This is the vessel of a three-neck laboratory reaction flask. Three finished sockets of borosilicate glass 3.3 join it, gas-tight and without crevices. Heights are from the lowest point, on the vertical centre axis.

- Centre socket: upright, 31 mm outside, 26 mm bore, its lower end at height 50.5 mm.
- Two side sockets: 18.5 mm outside, 14.5 mm bore. Their lower ends are centred 36.4 mm either side of the axis at height 62.7 mm, and lean 20° outward.
- The vessel sits in a spherical heating well, 52 mm across and 15 mm deep.
- It takes 20 mL of visible charge, at most half full, and drains without ledges.
- Full vacuum. Also 40 N down either side socket's axis, with the centre socket held.
- From -78 °C to 180 °C; solvents and hydrochloric acid.
- 5,000 a year.

The sockets settle the material: borosilicate glass 3.3 fuses to them with the same expansion. At 5,000 a year a mould is hard to pay for, so the bulb and centre neck are blown from tube on a glass lathe, and two side tubes are sealed on in the flame.

A 50 mm sphere fits the well. Its 2 mm wall leaves 51 mL and carries vacuum at 0.1 × 24 / (2 × 2) = 0.6 MPa.

A straight line down from a side socket passes 21.3 mm from the bulb's centre, so the outer edge of an 18.5 mm tube would miss the bulb by 5.6 mm. Each tube therefore runs straight for 8 mm and then bends 10° inward at radius 40 mm. It lands fully on the sphere, its lowest edge about 19 mm up and clear of the well.

The side seals are blended 1.5 mm outside and 3.5 mm inside, one wall apart, to keep the thickness even. The 40 N push puts about 1 MPa in the top of the centre neck: 1,200 N mm on 1,480 mm³, plus 0.2 MPa of pull.

The part in CadQuery (millimetres):

```python
"""Flask."""

import cadquery as cq

BULB_D = 50
BULB_WALL = 2
HEIGHT = 98.5
CENTRE_LENGTH, CENTRE_TUBE, CENTRE_WALL = 40, 31, 2.5  # 24/40 socket, ASTM E676
SIDE_LENGTH, SIDE_TUBE, SIDE_WALL = 20, 18.5, 2  # 14/20 socket, ASTM E676
SHANK = 8  # from a ground cone to its socket's seal, so that the flame spares the cone
SIDE_TILT = 20  # socket from the vertical
SIDE_X, SIDE_Z = 46, 89  # middle of a side mouth
SIDE_STRAIGHT = 36  # from the mouth to the bend
BEND_R, BEND_ANGLE = 40, 10  # the tube turns in toward the bulb
SIDE_ROOT = 34  # from the bend on, ending inside the bulb
NECK_BLEND = 3  # centre neck to bulb
SEAL_BLEND = 1.5  # side tube to bulb; inside it is one wall larger, which keeps the wall even
PAST = 1  # a bore runs this far past an open end
BULB_Z = BULB_D / 2
NECK_TOP = HEIGHT - CENTRE_LENGTH - SHANK
SIDE_SEAL = SIDE_LENGTH + SHANK  # below a side mouth


def bulb_section(inside=False):
    """Half section of the bulb blended into the centre neck: its outside, or the room in it."""
    bulb_r, neck_r = BULB_D / 2 - inside * BULB_WALL, CENTRE_TUBE / 2 - inside * CENTRE_WALL
    blend = NECK_BLEND + inside * BULB_WALL
    top = NECK_TOP + inside * PAST
    # middle of the blend arc, from the middle of the bulb
    blend_x = neck_r + blend
    blend_z = ((bulb_r + blend) ** 2 - blend_x**2) ** 0.5
    share = bulb_r / (bulb_r + blend)
    return (
        cq.Workplane("YZ")
        .moveTo(0, BULB_Z - bulb_r)
        .threePointArc((bulb_r, BULB_Z), (blend_x * share, BULB_Z + blend_z * share))
        .tangentArcPoint((neck_r, BULB_Z + blend_z), relative=False)
        .lineTo(neck_r, top)
        .lineTo(0, top)
        .close()
    )


def three_necked(inside=False):
    """The bulb with two bent side tubes blended into it: its outside, or the room in it."""
    wall = inside * SIDE_WALL
    radius = SIDE_TUBE / 2 - wall
    bend_plane = cq.Workplane("XY", origin=(0, 0, -SIDE_STRAIGHT))
    bend = bend_plane.circle(radius).revolve(BEND_ANGLE, (-BEND_R, 0), (-BEND_R, 1))
    root = (
        bend_plane.circle(radius)
        .extrude(-SIDE_ROOT)
        .rotate((-BEND_R, 0, -SIDE_STRAIGHT), (-BEND_R, 1, -SIDE_STRAIGHT), BEND_ANGLE)
    )
    straight = bend_plane.circle(radius).extrude(SIDE_STRAIGHT - SIDE_SEAL + inside * PAST)
    tube = (
        bend.union(root)
        .union(straight)
        .rotate((0, 0, 0), (0, 1, 0), SIDE_TILT)
        .translate((SIDE_X, 0, SIDE_Z))
    )
    return (
        bulb_section(inside)
        .revolve(360, (0, 0), (0, 1))
        .union(tube)
        .union(tube.rotate((0, 0, 0), (0, 0, 1), 180))
        .edges("not (%LINE or %CIRCLE)")  # the seams between the side tubes and the bulb
        .fillet(SEAL_BLEND + wall)
    )


outside, room = three_necked(), three_necked(inside=True)
result = outside.cut(room)
```
